- Job: carries a pair of drone rotors and leads their wires to the centre frame.
- Datum: r runs outward from the craft's centre axis.
- Root: two flat plates, 22 mm apart, clamp it out to r = 160. M4 bolts stand at r = 70 and 138. Wires turn down inside r = 56.
- Outer end: plates above and below, also 22 mm apart, with M3 bolts at r = 446 on the centre line and at r = 470, 10.5 to each side. Screw heads stand in the way from r = 485. The pod cover leaves 34 mm of width.
- Stepped bushes line the bolt holes: 8 mm body with 7 mm spigot at the root, 6 with 5 at the pod.
- Inside: six 2.6 mm wires and two thin leads.
- Underneath: a lamp lead enters at r = 305. An aerial at r = 220 snaps into a 6 mm hole in a wall under 2 mm.
- Load: 71 N upward at r = 500; rotors turn at up to 133 Hz.
- 160 a year.

The plates need flat faces 22 mm apart and the wires need a way through, so this is rectangular tube. Bending is mild: 71 N x 362 mm at the outer root bolt gives under 30 MPa. Twist of the pod matters more, so I use most of the width available: 32 mm, with a 1.8 mm wall that also suits the aerial's snap foot.

Black anodised 6061 tube is sawn to 421 mm, from r = 61 to 482. That stops short of the screw heads outside and of the wires' bend inside.

Each bolt hole is stepped. At the root it is 8.1 mm in the upper wall and 7.1 mm in the lower; at the pod it is 6.1 and 5.1 mm. A bush drops in from above and stands on the lower wall, with 0.1 mm for adhesive. The lamp and aerial holes, 5 and 6 mm, go through the lower wall only. All holes are drilled in one jig, and every arm gets all of them, so there is one part to stock.

CAD program (build123d, mm):

```python
"""Arm."""

from build123d import *

ARM_SIDE, ARM_CORNER = 22, 2.4
ARM_W, ARM_WALL = 32, 1.8  # a pod twists on its arm at about 160 Hz, a fifth over the rotors' top speed of 133 Hz
ARM_FROM, ARM_TO = 61, 482  # ends
ROOT_BOLTS = (70, 138)
POD_BOLTS = (446, 470)
POD_BOLT_Y = 10.5  # the outer ones are a pair, close to the tube's side walls, so that the plates cannot rock
POD_BOLTS_AT = ((POD_BOLTS[0], 0), (POD_BOLTS[1], POD_BOLT_Y), (POD_BOLTS[1], -POD_BOLT_Y))
ROOT_HOLE = 4.1  # fitted to M4, so that the arms cannot slip between the plates
SLEEVE, ROOT_SLEEVE, GLUE_GAP = (6, 5, 3.2), (8, 7, ROOT_HOLE), 0.1  # outside, spigot, bore
LAMP_FEED, LAMP_HOLE = 305, 5
AERIAL_R = 220
AERIAL_HOLE = 6
DOWN = (Align.CENTER, Align.CENTER, Align.MAX)


def level(points, z, turn=Pos()):
    return [Pos(x, y, z) * turn for x, y in points]


def sleeve_seats(root, bolts):
    """An arm's sleeves, with their sizes: for the root bolts, and for those of the pod."""
    return ([(r, 0) for r in root], ROOT_SLEEVE), ([*((r, 0) for r in bolts), *POD_BOLTS_AT], SLEEVE)


root = ROOT_BOLTS
bolts = ()
ways = ((LAMP_FEED, LAMP_HOLE), (AERIAL_R, AERIAL_HOLE))

with BuildPart() as arm:
    with BuildSketch(Plane.YZ.offset(ARM_FROM)):
        RectangleRounded(ARM_W, ARM_SIDE, ARM_CORNER)
        RectangleRounded(ARM_W - 2 * ARM_WALL, ARM_SIDE - 2 * ARM_WALL, ARM_CORNER - ARM_WALL, mode=Mode.SUBTRACT)
    extrude(amount=ARM_TO - ARM_FROM)
    for places, (d, spigot, _) in sleeve_seats(root, bolts):
        with Locations(*level(places, ARM_SIDE / 2)):
            CounterBoreHole((spigot + GLUE_GAP) / 2, (d + GLUE_GAP) / 2, ARM_WALL)
    for r, d in ways:
        with Locations((r, 0)):
            Cylinder(d / 2, ARM_SIDE, align=DOWN, mode=Mode.SUBTRACT)

result = arm.part
```
